Driven by a toothed belt, this shaft turns the wave generator of a strain wave reducer in a robot's wrist, at up to 5,730 rpm and 0.955 N m at peak. Along its axis, counted outward from the arm's mid-plane, it meets a 5 × 11 × 5 mm ball bearing at 37 to 42, the generator's 8 mm bore at 53.4 to 64.5 with two M3 set screws at 90° to each other at 62.2, a 15 × 28 × 7 bearing at 66 to 73, and from 73 a pulley with an 8 mm bore, a 0.5 mm flat and a web at 82 that takes an M4 screw, with the belt's centre at 80.5 and a pull of up to 150 N. The bearings' outer rings are pressed home against shoulders, the small one's at 37 and the large one's at 73. It runs in grease behind closed covers, and 3,000 are needed a year.

Two bearing seats and two 8 mm fits on one axis make this a turned part, and C45 is strong enough unhardened. Torsion in the 8 mm section is 16 × 955 / (π × 8³) = 9.5 MPa. The belt's pull, 7.5 mm beyond the bearing, bends it to about 22 MPa. The end thread and the flat raise both by about a fifth.

An 18 mm collar at 64.5 to 66 stops the generator on one side and the large bearing's inner ring on the other. That bearing's seat ends at 72.8, 0.2 mm inside the ring's face, so that the pulley's hub meets the ring and not the shaft's step. The ring may be up to 0.12 mm narrow, and a shaft that ended at 82 would then stop the pulley's web before the hub reached the ring. So the shaft ends at 81.7, which leaves the M4 screw 5.7 mm of thread. With the narrowest ring the seat still ends 0.08 mm inside its face, and the web stands 0.18 mm clear of the shaft's end; both lengths are therefore held to 0.05 mm from the collar. At the inner end a 6.5 mm step must not touch the small bearing: both outer rings are stopped, so a step at 42 would leave the shaft no play between them, and a small error in length would press the two bearings against each other. The 5 mm seat runs on to 42.5, as a sliding fit in the ring, so that the step stands 0.5 mm clear and the large bearing alone holds the shaft endwise.

Two flats, 0.5 mm deep, drive the pulley and take one of the generator's set screws. The other screw bears on the round.

The part in CadQuery (millimetres):

```python
"""J5 shaft."""

import math
import cadquery as cq

TIGHT = 0.004
PITCH = {3: 0.5, 4: 0.7, 5: 0.8, 6: 1, 8: 1.25, 10: 1.5, 12: 1.75, 16: 2}
SERVO_100_REACH = 25
SHAFT_FLAT = 0.5
PLATE_SEAT = 57
SHAFT_END = PLATE_SEAT + SERVO_100_REACH
WAVE_TOP = 64.5
J5_START = 37
J5_END = SHAFT_END - 0.3  # short of the pulley's web at SHAFT_END, so that the hub clamps the large bearing's inner ring
J5_EDGE = 0.3
# The 5 mm seat slides in the small bearing, and the step behind it stands 0.5 clear: the large bearing alone holds the shaft endwise
J5_SHAFT = [(5, 42.5), (6.5, 46), (8, WAVE_TOP), (18, 66), (15 + TIGHT, 72.8), (8, J5_END)]  # (diameter, up to z) for each step
J5_FLATS = [(57, 64.2), (73.5, J5_END)]


def contour(start, steps, edge):
    """(radius, z) along turned steps, with a chamfer on each corner that stands out."""
    points, low = [], start
    for k, (diameter, high) in enumerate(steps):
        before, after = ((diameter - steps[j][0]) / 2 if 0 <= j < len(steps) else 9 for j in (k - 1, k + 1))
        first, last = (min(edge, round(rise / 2, 2)) for rise in (before, after))
        points += [(diameter / 2 - first, low), (diameter / 2, low + first)] if before > 0 else [(diameter / 2, low)]
        points += [(diameter / 2, high - last), (diameter / 2 - last, high)] if after > 0 else [(diameter / 2, high)]
        low = high
    return points


def turned(start, steps, edge):
    """A turned piece, revolved about z."""
    points = [(0, start), *contour(start, steps, edge), (0, steps[-1][1])]
    return cq.Workplane("XZ").polyline(points).close().revolve(360, (0, 0, 0), (0, 1, 0))


def tapped(thread, engaged, top):
    """The blind hole, down from top, of a thread for a screw that goes in so far."""
    depth = math.ceil(engaged + 3.3 * PITCH[thread])
    return cq.Workplane("XY", origin=(0, 0, top + 1)).circle(thread / 2).extrude(-(depth + 1))


def flat(diameter, start, end, depth=SHAFT_FLAT):
    """What the flat of a shaft takes away, on its +x side."""
    return (
        cq.Workplane("XY")
        .box(2, diameter, end - start, centered=(False, True, False))
        .translate((diameter / 2 - depth, 0, start))
    )


shaft = turned(J5_START, J5_SHAFT, J5_EDGE)
for start, end in J5_FLATS:
    shaft = shaft.cut(flat(8, start, end))
shaft = shaft.cut(tapped(4, 5.7, J5_END))

result = shaft
```
